Closes the outer side and the front top of the right side beam of a tracked chassis. x runs forward from the rear axle, z up from the floor.
- Beam: 250 mm wide. A separate 8 mm wall closes its inboard side.
- Axles, each on an M16 bolt: x 0, z 215; then five from x 307, 258 apart, at z 162. Up to 13.5 kN here at a roller and 41 kN at the rear axle, borne by saddles welded inside.
- Rear deck: underside at z 317, then a 42° ramp from x 557; its upper face ends at x 793, z 422.
- A sliding nose covers the front: 254 mm wide inside, its roof's underside at z 424. Its key, 64 mm high at z 320, sweeps x 1200 to 1472.
- A grease valve at x 785, z 329 needs a 19 mm socket from outside. Its cover has M8 bolts at x 794, z 261 and 389.
- Mud and stones. 120 a year.

The nose has to slide over this piece, so I want no weld on its outer corners. One 8 mm S355 plate, laser-cut and folded twice, makes the outer wall, the top and a short inboard lip. The lip ends at z 375, which puts the seam with the inner wall on a flat side, where it can be ground flush. The top at z 422 and the 250 mm width leave the nose 2 mm above and on each side.

The key's slot is 66 mm high, 1 mm of play above and below, and is open at the front so that the nose slides on. It starts at x 1190, 10 mm behind the key's last position.

Between the rollers the wall stops at z 170. A tapered ear drops to z 131 under each roller bolt and gives its washer a seat. A 62 × 92 mm window lets the socket in, and the M8 cover threads use the full 8 mm of plate. Outline edges are broken by 0.3 mm.

The model, in build123d:

```python
"""Right beam shell. Outer wall and top in one folded plate; the inner wall is butt-welded under its lip, and the seam is ground flush for the sliding nose."""

import math
from build123d import *

REAR_AXLE = (0, 215)
ROLLER_FIRST, ROLLER_STEP, ROLLER_COUNT, ROLLER_Z = 307, 258, 5, 162
ROLLER_AXLES = [(ROLLER_FIRST + k * ROLLER_STEP, ROLLER_Z) for k in range(ROLLER_COUNT)]
BEAM_AXLES = [REAR_AXLE, *ROLLER_AXLES]
TENSION_BACK = 65
BEAM_HALF, WALL, BEND_R = 125, 8, 12
INSIDE_HALF = BEAM_HALF - WALL
EDGE_BREAK = 0.3
SKIRT_Z, DECK_Z, TOP_Z = 170, 325, 422
DECK_X, RAMP_X, RAMP_ANGLE, FOLD_X, FOLD_END, BEAM_END = -4, 557, 42, 793, 1425, 1485
RAMP_END = RAMP_X + (TOP_Z - DECK_Z) / math.tan(math.radians(RAMP_ANGLE))
FOLD_Z, LIP_Z, RELIEF = TOP_Z - WALL - BEND_R, 375, 6
TAIL = [(-48, 308, 35), (-50, 228, 40), (2, SKIRT_Z, 35)]  # the rounded rear end of the walls
CHIN = [(BEAM_END, 222, 20), (1462, 182, 20), (1425, SKIRT_Z)]
EAR_Z, EAR_TOP, EAR_BOTTOM = 131, 120, 64  # an ear under each roller bolt
AXLE_HOLE = 17.5
WINDOW_AT, WINDOW_W, WINDOW_H = (794, 325), 62, 92
COVER_SCREWS = 128
KEY_PLAY = 1
KEY_X = (1265, 1452)
KEY_Z = 320
KEY_H = 64
SLOT_END, SLOT_R, SLOT_TOP = KEY_X[0] - TENSION_BACK - 10, 16, KEY_Z + KEY_H / 2 + KEY_PLAY


def outline(corners, plane=Plane.XY):
    """A face through corners (u, v) or (u, v, radius)."""
    with BuildSketch(plane) as face:
        with BuildLine():
            Polyline(*[c[:2] for c in corners], close=True)
        make_face()
        for u, v, radius in (c for c in corners if len(c) > 2):
            fillet(face.vertices().sort_by_distance((u, v, 0))[0], radius)
    return face.sketch


def deck_line(under):
    """Foot and head of the ramp on the deck's upper face, or on a face that lies so far under it."""
    shift = under * math.tan(math.radians(RAMP_ANGLE / 2))
    return [(RAMP_X + shift, DECK_Z - under, BEND_R + under), (RAMP_END + shift, TOP_Z - under, BEND_R + WALL - under)]


def ears(axles):
    """The lower edge of a wall, from front to rear."""
    return [c for x, _ in reversed(axles) for c in ((x + EAR_TOP / 2, SKIRT_Z, 6), (x + EAR_BOTTOM / 2, EAR_Z, 10), (x - EAR_BOTTOM / 2, EAR_Z, 10), (x - EAR_TOP / 2, SKIRT_Z, 6))]


def key_slot():
    """The front end of a wall, downward: the open slot in which the nose's key slides."""
    bottom = 2 * KEY_Z - SLOT_TOP
    return [(BEAM_END, FOLD_Z - RELIEF, 8), (BEAM_END, SLOT_TOP, 6), (SLOT_END, SLOT_TOP, SLOT_R), (SLOT_END, bottom, SLOT_R), (BEAM_END, bottom, 6)]


def outer_wall():
    top = TOP_Z - WALL
    relief = [(FOLD_X - RELIEF, top), (FOLD_X - RELIEF, FOLD_Z - RELIEF / 2, 2), (FOLD_X, FOLD_Z - RELIEF / 2, 2), (FOLD_X, FOLD_Z), (FOLD_END, FOLD_Z), (FOLD_END, FOLD_Z - RELIEF, 3)]
    with BuildSketch() as wall:
        add(outline([(DECK_X, DECK_Z - WALL), *deck_line(WALL), *relief, *key_slot(), *CHIN, *ears(ROLLER_AXLES), *reversed(TAIL)]))
        with Locations(*BEAM_AXLES):
            Circle(AXLE_HOLE / 2, mode=Mode.SUBTRACT)
        with Locations(WINDOW_AT):
            RectangleRounded(WINDOW_W, WINDOW_H, 5, mode=Mode.SUBTRACT)
    return wall.sketch


def channel(half, top, right_z, left_z):
    """The section of a folded plate, open below, on YZ."""
    outer, inner, under = BEND_R + WALL, half - WALL, top - WALL
    return outline([(-half, right_z), (-half, top, outer), (half, top, outer), (half, left_z), (inner, left_z), (inner, under, BEND_R), (-inner, under, BEND_R), (-inner, right_z)], Plane.YZ)


def cut_rim(folded):
    """The edges where the outline and the windows of a folded plate meet its two sides; round holes lie under washers."""
    sides = folded.faces().filter_by(lambda face: 2 * face.area > WALL * sum(edge.length for edge in face.edges()))
    edges = [edge for face in sides for wire in face.wires() if len(wire.edges()) > 1 for edge in wire.edges()]
    return [edge for edge in edges if sum(map(edge.is_same, edges)) == 1]


COVER_HOLES = [(WINDOW_AT[0], WINDOW_AT[1] + way * COVER_SCREWS / 2) for way in (-1, 1)]

with BuildPart() as shell:
    extrude(Plane.XZ.offset(INSIDE_HALF) * outer_wall(), WALL)
    extrude(Pos(X=FOLD_X) * channel(BEAM_HALF, TOP_Z, FOLD_Z, LIP_Z), FOLD_END - FOLD_X)
    chamfer(cut_rim(shell.part), EDGE_BREAK)
    with Locations(*[Plane.XZ.offset(BEAM_HALF).location * Pos(hole) for hole in COVER_HOLES]):
        Hole(4, WALL)  # M8

result = shell.part
```
